- Removable frame under a robot's brush roller. It holds the roller's idle end up and carries a scraper.
- Datum: roller axis at mid-length, 20.3 mm above the floor; x left, y rearward, z up.
- Roller: 142 mm long, radius 20.2.
- Hood: foot at z -13.3, inner ends at x ±78. Ledges 14 mm wide at x ±56, faces at y ±24.7, tops at z -1.3.
- Idle bearing block: stands at z -13.3, x -77.6 to -81.6, y ±7.4; 3.5 N.
- Rubber scraper, 142 x 6.6 x 1, rear face at y 17.5, lower edge 0.2 above the floor.
- Swings up 6° with the hood about y -56, z 13.7, through a floor opening: x -85 to 84, y -30.5 to 30, but only to y 27.1 where x is within ±39.
- Rug edges, hair; removed by hand without tools.
- 100,000 yearly.

People take this off to cut hair from the roller, so it clips on. ABS moulds to a stiff frame with springy clips. The plate is 2.2 mm thick, with a 150 x 33.5 mm mouth for the roller, and runs out under the idle bearing block to hold it up.

Four clips, 14 mm wide and 1.5 mm thick, hook over the ledges. Passing them bends a clip by 0.8 mm over 13 mm: 1.5 x 1.5 x 0.8/13² = 1.1 % strain, safe for ABS. The barbs slope at 45° underneath, so a firm pull releases them. Windows below the barbs let the mould form them without slides.

The front edge is ramped to ride up a rug, and a rib behind the scraper backs it. As the guard swings up, its rear edge moves back by about 2.6 mm, so the middle is cut back to y 23.9 and still clears the opening by 0.6 mm.

The part in CadQuery (millimetres):

```python
"""Roller guard, drawn from the floor under the robot's centre: the roller's axis lies at y 22, z 20.3. Its barbs have ramps both ways: a pull under its free end takes it off."""

import cadquery as cq

DRAFT, TALL_DRAFT = 1, 0.6  # upright walls lean by so much
SKIN = 2
PLAY = 0.2  # running clearance
ROLLER_Y = 22
ROLLER_HALF = 71
HOOD_R, HOOD_HALF, HOOD_LOW = 21.5, 78, 7
HOOD_END = HOOD_HALF + SKIN
HOOD_FRONT, HOOD_REAR = ROLLER_Y - HOOD_R - SKIN, ROLLER_Y + HOOD_R + SKIN
PORT_HALF = 39
CLIP_X, CLIP_WIDE, CLIP_T, CLIP_CATCH, BARB, BARB_WIDE, GUARD_LOW = 56, 14, 1.5, 19, 0.7, 5.4, 4.8


def level(z, x=0, y=0):
    return cq.Workplane("XY", origin=(x, y, z))


def plate(x0, x1, y0, y1, radius, angle=0):
    """A round-cornered plate as thick as the guard's floor."""
    sketch = cq.Sketch().rect(x1 - x0, y1 - y0).vertices().fillet(radius)
    return level(GUARD_LOW, (x0 + x1) / 2, (y0 + y1) / 2).placeSketch(sketch).extrude(HOOD_LOW - GUARD_LOW, taper=angle)


def across(corners, x0, x1):
    """Extrudes a side view, drawn as (y, z), from x0 to x1."""
    return cq.Workplane("YZ", origin=(x0, 0, 0)).polyline(corners).close().extrude(x1 - x0)


CLIPS = [(s * CLIP_X, y, way) for s in (1, -1) for y, way in ((HOOD_FRONT - 1.3, -1), (HOOD_REAR + 1.3, 1))]  # inner face, and the way out
GUARD_MOUTH = (ROLLER_Y - 16, ROLLER_Y + 17.5)


def clip_windows():
    """Under each barb the core comes up through the guard."""
    return (
        level(GUARD_LOW)
        .pushPoints([(x, y + way * (0.35 - 1.8) / 2) for x, y, way in CLIPS])
        .rect(BARB_WIDE + 0.6, 0.35 + 1.8)
        .extrude(CLIP_CATCH + 0.9 - GUARD_LOW, taper=TALL_DRAFT)
    )


catch = CLIP_CATCH + 0.1
guard = plate(-HOOD_END - 4, HOOD_END - 0.3, HOOD_FRONT - 5, HOOD_REAR + 3.4, 2)
guard = guard.cut(plate(-PORT_HALF - 1, PORT_HALF + 1, HOOD_REAR + 0.4, HOOD_REAR + 9, 2))  # swings past the floor opening's rear edge, which lies further forward here
guard = guard.cut(
    across([(HOOD_FRONT - 5, GUARD_LOW), (HOOD_FRONT - 2.5, GUARD_LOW), (HOOD_FRONT - 5, HOOD_LOW - 0.6)], -HOOD_END - 4, HOOD_END)
)  # rides up a rug's edge

clips = (
    level(HOOD_LOW)
    .pushPoints([(x, y + way * CLIP_T / 2) for x, y, way in CLIPS])
    .rect(CLIP_WIDE, CLIP_T)
    .extrude(catch + 3.6 - HOOD_LOW, taper=TALL_DRAFT)
)
guard = guard.union(clips).cut(clip_windows())
for x, y, way in CLIPS:
    root, tip = y + way * 0.8, y - way * (BARB + 0.2)
    guard = guard.union(
        across([(root, catch - 1), (tip, catch + 0.7), (tip, catch + 1.2), (root, catch + 3.6)], x - BARB_WIDE / 2, x + BARB_WIDE / 2)
    )

# centre it in the hood
guides = (
    level(HOOD_LOW)
    .pushPoints([(s * (HOOD_HALF - (2.4 + PLAY) / 2), y) for y in (ROLLER_Y - 18, ROLLER_Y + 18) for s in (1, -1)])
    .rect(2.4 - PLAY, 3)
    .extrude(3, taper=5)
)
guard = guard.union(guides)

# backs the scraper
rib = level(GUARD_LOW, y=GUARD_MOUTH[1] + 0.8).rect(2 * ROLLER_HALF, 1.6).extrude(2.6 - GUARD_LOW, taper=DRAFT)
guard = guard.union(rib)
guard = guard.cut(plate(-ROLLER_HALF - 4, ROLLER_HALF + 4, *GUARD_MOUTH, 1, DRAFT))

result = guard
```
